The last tilting link of a robot's wrist, carrying the flange drive. Datum: where tilt axis (y, left) and tool axis (x, forward) cross; mm.

- Right: reducer case against y -110, 180 spigot, twelve M8 on a 200 circle, and an 8 mm dowel at radius 100 that only sets the angle.
- Left: trunnion with 60 spigot, flange against y 77, six M5 on a 71 circle.
- Front: reducer against x 146, 130 spigot, ten M8 on a 176 circle.
- Three 58 mm gears at y 87 to 103, centred at x 0, 54 and 108, in grease. The middle one runs on the 20 mm end of a pin, whose 16 mm end is pressed into this part. The last shaft, with bearings of 55 and 62 outside and a 54.4 mm bevel gear inside, goes in from the left.
- The wrist body fills y -72 to 60 and swings ±125°.
- 210 kg at the flange, 3,400 N m peak; every kilogram here costs payload.
- 4,000 a year.

Weight at the end of an arm counts on every joint, so this fork is A356, sand cast and treated to T6. The threads for its screws are at least two diameters deep, because aluminium strips sooner than steel.

The mould parts in the plane of both axes. The outside has draft to either side of it, and two round cores open the right-hand ring and the bevel gear's room. One cheek is a ring round the reducer's 180 seat. The other is a flat gear case with its floor at y 85, 2 mm behind the gears, closed by a cover on eight M6 screws at y 104.

The last shaft's inner seat is 55 mm, so the 54.4 mm bevel gear passes through it. A 62 mm seat follows, with a circlip groove that holds the shaft in.

The reducer's spigot already centres it. The dowel therefore fits a radial slot, 8.04 wide and 10 long, which sets the angle without fighting the spigot.

CAD program (CadQuery, mm):

```python
"""Tilt housing."""

import math
import cadquery as cq


def polar(radius, angle, at=(0, 0)):
    return at[0] + radius * math.cos(math.radians(angle)), at[1] + radius * math.sin(math.radians(angle))


def ring(circle, count, first=0, at=(0, 0)):
    return [polar(circle / 2, first + 360 * k / count, at) for k in range(count)]


def oblong(a0, a1, b0, b1, radius=0):
    return [(a0, b0, radius), (a1, b0, radius), (a1, b1, radius), (a0, b1, radius)]


def ridged(a0, a1, b0, b1, radius, ridge=0):
    """An oblong whose sides at a0 and a1 fall away by two degrees from a parting at b = ridge."""
    low, high = (abs(b - ridge) * math.tan(math.radians(2)) for b in (b0, b1))
    return [(a0 + low, b0, radius), (a1 - low, b0, radius), (a1, ridge, 0), (a1 - high, b1, radius), (a0 + high, b1, radius), (a0, ridge, 0)]


STOCK = 3
LEAST_DRAFT = 1
LEAD_IN = 0.5
EDGE_BREAK = 0.4
SLIP = 0.04
PITCH = {5: 0.8, 6: 1, 8: 1.25}
SIDE_PITCH, SIDE_FLOOR = 54, 85
CROSS_CIRCLIP = 78
SECOND_BEARINGS = {"6006": 36, "6007": 64}  # their seats let the mitre pass
CHEEK_FLANGE = 77
J5_FLANGE = 110
J5_CASE_SPOTS = ring(200, 12, 15)
J5_DOWEL, J5_DOWEL_AT = (8, 24), polar(100, 30)
J6_FLANGE = 146
J6_CASE_SPOTS = ring(176, 12, 15)[1:-1]
SIDE_FACE, SIDE_INNER, RING_INNER, TRUNNION_ROOM = 104, 62, -73.5, 85
TILT_RING = [(0, 0, 110), (135, -52, 12), (137, 0, 12), (135, 52, 12)]
RING_ROOM = [(0, -163, 0), (87, -160, 0), (87, -62, 0), (0, -59, 0)]  # both rooms with their cores' prints
MITRE_ROOM = [(0, 18, 0), (24, 19, 6), (24, 180, 0), (0, 181, 0)]
TILT_BASE = [(0, 110.5, 0), (6, 110.5, 0), (40, 112, 20), (88, 123, 20), (97, 130, 4), (97, J6_FLANGE + 2 * STOCK, 0), (0, J6_FLANGE + 2 * STOCK, 0)]
TILT_STOCK = oblong(-200, J6_FLANGE + STOCK + 1, -J5_FLANGE - STOCK - 1, SIDE_FACE + STOCK + 1)  # the three machined faces, at the parting
TILT_HAUNCH = [(-80, ridged(95, 140, -50, 50, 12)), (-55, ridged(100, 140, -46, 46, 12)), (-20, ridged(115, 143, -34, 34, 10))]
TILT_PAD, TILT_PAD_X = [(59, 30, 0), (58, 79, 2), (37, 91, 2), (36, 50, 0)], (141, 119)
MITRE_BOX = [(0, 4, 0), (6, 4, 0), (35, 5, 12), (35, 70, 0), (0, 70, 0)]
SIDE_CASE = [(-68, 32, 12), (-69, 0, 60), (-68, -32, 12), (-18, -60, 40), (110, -62, 60), (152, -54, 0), (152, 54, 0), (110, 62, 60), (-18, 60, 40)]
SIDE_SCREWS = [(x, way * z) for x, z in ((-55, 24), (-5, 49), (60, 50), (133, 44)) for way in (1, -1)]
MITRE_PORT, MITRE_PORT_AT = -42, (106, 25)
SIDES = {"+X": (1, 0, 0), "+Y": (0, 1, 0), "-Y": (0, -1, 0), "-Z": (0, 0, -1)}


def point(side, level, at=(0, 0)):
    a, b = at
    return cq.Vector(*{"X": (level, a, b), "Y": (a, level, b), "Z": (a, b, level)}[side[-1]])


def facing(side, level=0, at=(0, 0)):
    return cq.Plane(point(side, level, at), (0, 1, 0) if side[-1] == "X" else (1, 0, 0), SIDES[side])


def rounded(corners):
    """A closed path through corners: for each, where its arc begins, its middle and its end."""
    path = []
    for before, (a, b, radius), after in zip(corners[-1:] + corners[:-1], corners, corners[1:] + corners[:1]):
        here = cq.Vector(a, b)
        if not radius:
            path.append((here, here, here))
            continue
        back, on = (cq.Vector(*before[:2]) - here).normalized(), (cq.Vector(*after[:2]) - here).normalized()
        half = math.acos(back.dot(on)) / 2
        leg = radius / math.tan(half)
        path.append((here + back * leg, here + (back + on).normalized() * (radius / math.sin(half) - radius), here + on * leg))
    return path


def belt(circles):
    """A closed path anticlockwise round circles."""
    normals = [math.degrees(math.atan2(q[1] - p[1], q[0] - p[0]) - math.acos((p[2] - q[2]) / math.dist(p[:2], q[:2])))
               for p, q in zip(circles, circles[1:] + circles[:1])]
    path = []
    for (a, b, radius), first, last in zip(circles, normals[-1:] + normals[:-1], normals):
        wrap = (last - first) % 360
        path.append(tuple(cq.Vector(*polar(radius, first + wrap * part, (a, b))) for part in (0, 0.5, 1)))
    return path


def drawn(workplane, path):
    """The wire of a closed path."""
    wire = workplane.moveTo(path[0][0].x, path[0][0].y)
    for (start, middle, end), following in zip(path, path[1:] + path[:1]):
        if (end - start).Length > 1e-6:
            wire = wire.threePointArc(middle, end)
        if (following[0] - end).Length > 1e-6:
            wire = wire.lineTo(following[0].x, following[0].y)
    return wire.close()


def barrel(axis, corners, at=(0, 0)):
    """Corners (radius, level, fillet) revolved about a line along an axis."""
    way, out = point(axis, 1), cq.Vector(1, 0, 0) if axis == "Z" else cq.Vector(0, 0, -1)
    plane = cq.Plane(point(axis, 0, at), out, out.cross(way))
    return drawn(cq.Workplane(plane), rounded(corners)).revolve(360, (0, 0), (0, 1))


def boss(axis, start, end, radius, at=(0, 0)):
    """A cast boss that widens toward its root."""
    return barrel(axis, [(0, start, 0), (radius + abs(end - start) / 4, start, 0), (radius, end, 2), (0, end, 0)], at)


def blend(body, feature, radius):
    """Joins a feature to a casting and fillets the inside corner between them."""
    old = cq.Compound.makeCompound(body.edges().vals() + feature.edges().vals())

    def is_new(edge):
        return cq.Vertex.makeVertex(*edge.positionAt(0.5).toTuple()).distance(old) > 0.001

    return body.union(feature).edges().filter(is_new).fillet(radius)


def seat(side, floor, d, height, at=(0, 0), fit=False):
    """The room that a seat takes, with a lead-in where a piece fits."""
    up, r = 1 if side[0] == "+" else -1, d / 2
    wall = [(r, height - LEAD_IN), (r + LEAD_IN, height)] if fit else [(r, height)]
    return barrel(side[1], [(a, floor + up * b, 0) for a, b in [(0, 0), (r, 0), *wall, (0, height)]], at)


def holes(side, level, spots, steps):
    """Holes in steps (diameter, depth) that end in the drill's point."""
    corners, top = [(0, 0, 0)], 0
    for size, down in steps:
        corners += [(size / 2, -top, 0), (size / 2, -down, 0)]
        top = down
    hole = barrel("Z", corners + [(0, -top - size / 2 * math.tan(math.radians(20)), 0)]).val()
    return cq.Workplane().newObject([hole.moved(cq.Location(facing(side, level, at))) for at in spots])


def tapped(side, level, spots, d, depth, fine=0):
    pitch = fine or PITCH[d]
    return holes(side, level, spots, [(d, depth), (round(d - pitch + 0.001, 1), depth + 2 * pitch)])


def tilt_cheek(face, inner, path):
    """A cheek that leans outward above the parting."""
    way = math.copysign(1, face)
    start = face + way * 2 * STOCK
    return (
        drawn(cq.Workplane("XZ", origin=(0, start, 0)), path)
        .extrude(start - inner)
        .faces("<Y" if way > 0 else ">Y").edges().fillet(6)
        .rotate((0, face, 0), (1, face, 0), -way * LEAST_DRAFT)
    )


def tilt_skin():
    skin = barrel("X", TILT_BASE).union(tilt_cheek(-J5_FLANGE, RING_INNER, belt(TILT_RING)))
    rows = [drawn(cq.Workplane("XZ", origin=(0, level, 0)), rounded(corners)).val() for level, corners in TILT_HAUNCH]
    skin = blend(skin, cq.Workplane(obj=cq.Solid.makeLoft(rows)), 4)
    skin = skin.union(barrel("Y", MITRE_BOX, (2 * SIDE_PITCH, 0)))
    skin = blend(skin, tilt_cheek(SIDE_FACE, SIDE_INNER, rounded(SIDE_CASE)), 5)

    stock = drawn(cq.Workplane("XY"), rounded(TILT_STOCK)).extrude(200, taper=LEAST_DRAFT)
    skin = skin.intersect(stock).mirror("XY", union=True)

    # The pad's two faces have draft from the parting
    start, end = TILT_PAD_X
    draft = cq.Workplane("XY", origin=((start + end) / 2, 0, 0)).rect(start - end, 200).extrude(100, taper=LEAST_DRAFT)
    pad = drawn(cq.Workplane("YZ", origin=(start, 0, 0)), rounded(TILT_PAD)).extrude(end - start).intersect(draft)
    return skin.union(pad).union(boss("Z", -28, MITRE_PORT, 8, MITRE_PORT_AT))


cross = (2 * SIDE_PITCH, 0)
piece = tilt_skin().cut(barrel("Y", RING_ROOM)).cut(barrel("Y", MITRE_ROOM, cross))

# J5 case face, cover face and J6 case face
piece = piece.intersect(
    cq.Workplane()
    .box(200 + J6_FLANGE, J5_FLANGE + SIDE_FACE, 400, centered=False)
    .translate((-200, -J5_FLANGE, -200))
)

# J5 case seat
piece = piece.cut(seat("-Y", -73, 180, J5_FLANGE - 73, fit=True))

# Beside a spigot a dowel only clocks the piece: it fits between the flanks of a slot that points at the spigot's axis
d, length = J5_DOWEL
slot = cq.Workplane("XZ", origin=(0, -J5_FLANGE, 0)).center(*J5_DOWEL_AT)
piece = piece.cut(slot.slot2D(d + 2, d + SLIP, 30).extrude(-(length / 2 + 0.3)))
slot = cq.Workplane("XZ", origin=(0, -J5_FLANGE, 0)).center(*J5_DOWEL_AT)
piece = piece.cut(slot.slot2D(d + 2 + 2 * LEAD_IN, d + SLIP + 2 * LEAD_IN, 30).extrude(-LEAD_IN, taper=45))

# Gear room
for k in range(3):
    piece = piece.cut(seat("+Y", SIDE_FLOOR, 64, SIDE_FACE - SIDE_FLOOR, (k * SIDE_PITCH, 0)))

# Trunnion room and seat
piece = piece.cut(seat("+Y", CHEEK_FLANGE, TRUNNION_ROOM, SIDE_FACE - CHEEK_FLANGE))
piece = piece.cut(seat("+Y", SIDE_INNER - 1, 60, CHEEK_FLANGE - SIDE_INNER + 1, fit=True))

# Outer bearing seat, circlip groove (DIN 472), inner bearing seat and mitre room
piece = piece.cut(seat("+Y", SECOND_BEARINGS["6007"], 62, SIDE_FLOOR - SECOND_BEARINGS["6007"], cross, True))
piece = piece.cut(seat("+Y", CROSS_CIRCLIP, 65, 2 + 0.15, cross))
piece = piece.cut(seat("+Y", 14, 55, SECOND_BEARINGS["6007"] - 14, cross, True))

# J6 case seat and mitre room
piece = piece.cut(seat("+X", J6_FLANGE - 4, 130, 4, fit=True))
piece = piece.cut(seat("+X", 122, 57, 20))

piece = (
    piece
    # J5 case screws
    .cut(tapped("-Y", -J5_FLANGE, J5_CASE_SPOTS, 8, 21))
    # trunnion screws
    .cut(tapped("+Y", CHEEK_FLANGE, ring(71, 6, 30), 5, 10.5))
    # grease port, and the way from it to the gears
    .cut(tapped("-Z", MITRE_PORT, [MITRE_PORT_AT], 8, 12, fine=1))
    .cut(holes("-Z", MITRE_PORT, [MITRE_PORT_AT], [(6, 16.5)]))
    # idler pin
    .cut(holes("+Y", SIDE_FLOOR, [(SIDE_PITCH, 0)], [(16, SIDE_FLOOR - SIDE_INNER), (15.7, SIDE_FLOOR - SIDE_INNER + 2)]))
    # cover screws
    .cut(tapped("+Y", SIDE_FACE, SIDE_SCREWS, 6, 13))
    # J6 case screws
    .cut(tapped("+X", J6_FLANGE, J6_CASE_SPOTS, 8, 16))
)

# The edges round the three flat faces
rims = [edge for face in piece.faces("<Y or >Y or >X").vals() for edge in face.outerWire().Edges()]
result = piece.newObject(rims).chamfer(EDGE_BREAK)
```
